Design the rear leg of a stand that carries a cyclone and, behind it, an overhanging filter. The leg must bring its foot back under the filter. The datum is the centre of the foot; forwards is towards the cyclone.

- The foot is fixed to a bar 40 mm wide.
- The upper end is upright, 411 mm forwards, and ends at 1,465 mm. Head plates 70 mm high are fixed to its side at 1,215 and 1,405 mm, 16 mm from its axis.
- A brace to the opposite stand sits on the leg 182 mm forwards, at a height of 630 mm. Its level pad is 82 mm long, with two M6 bolts 62 mm apart along the leg, put in from above.
- A cap's 3.5 mm tapping screw enters the rear side, 10 mm below the top.
- Allow 345 N upwards on the foot, a quarter of 140 kg.
- Make 4,000 a year.

Foot and head are 411 mm apart, and between them the brace wants a level seat. A slanting leg would give it none, so the tube goes up, runs level and goes up again. It is one piece of S235 tube, 32 x 1.5 mm, with two opposite 90° bends of the same 56 mm radius, and it is powder-coated after welding.

The level run has its axis at 613 mm.  Two 9 mm holes in its upper wall take M6 rivet nuts, because the inside can't be reached. Their thin heads bring the pad to 630 mm.

With a foot that only pushes upwards, the moment at the upper leg is 345 N x 411 mm = 142 N·m. Over 1,047 mm³ that is 135 MPa, against a yield of 235 MPa.

The 32 mm diameter meets the head plates at 16 mm and leaves 4 mm a side on the foot bar for welding.

CAD program (CadQuery, mm):

```python
"""Cranked leg."""

import cadquery as cq

RAIL_H = 30
TUBE_WALL = 1.5
CASTOR_H = 80
RAIL_Z = CASTOR_H + RAIL_H / 2
FOOT_T = 5
FOOT_Z = RAIL_Z + RAIL_H / 2
LEG_D, LEG_X, LEG_BEND, KNEE_X, KNEE_Z = 32, 103, 56, -514, 728
LEG_Z = FOOT_Z + FOOT_T
LEG_TOP = 1580
CAP_SCREW_DOWN = 10
CAP_SCREW_PILOT = 2.8
BRACE_X = -332
PAD_PITCH = 62
INSERT_D = {6: 9, 8: 11}

reach, knee = -LEG_X - KNEE_X, KNEE_Z - LEG_Z
path = (
    cq.Workplane("XZ")
    .moveTo(0, 0)
    .lineTo(0, knee - LEG_BEND)
    .tangentArcPoint((LEG_BEND, LEG_BEND), relative=True)
    .lineTo(reach - LEG_BEND, knee)
    .tangentArcPoint((LEG_BEND, LEG_BEND), relative=True)
    .lineTo(reach, LEG_TOP - LEG_Z)
)
leg = cq.Workplane("XY").circle(LEG_D / 2).circle(LEG_D / 2 - TUBE_WALL).sweep(path)

# for M6 rivet nuts
inserts = (
    cq.Workplane("XY", origin=(BRACE_X - KNEE_X, 0, knee))
    .rarray(PAD_PITCH, 1, 2, 1)
    .circle(INSERT_D[6] / 2)
    .extrude(LEG_D)
)

# for the side cap's screw
cap_screw = (
    cq.Workplane("YZ", origin=(reach - LEG_D / 2, 0, LEG_TOP - LEG_Z - CAP_SCREW_DOWN))
    .circle(CAP_SCREW_PILOT / 2)
    .extrude(2 * TUBE_WALL)
)

result = leg.cut(inserts).cut(cap_screw)
```
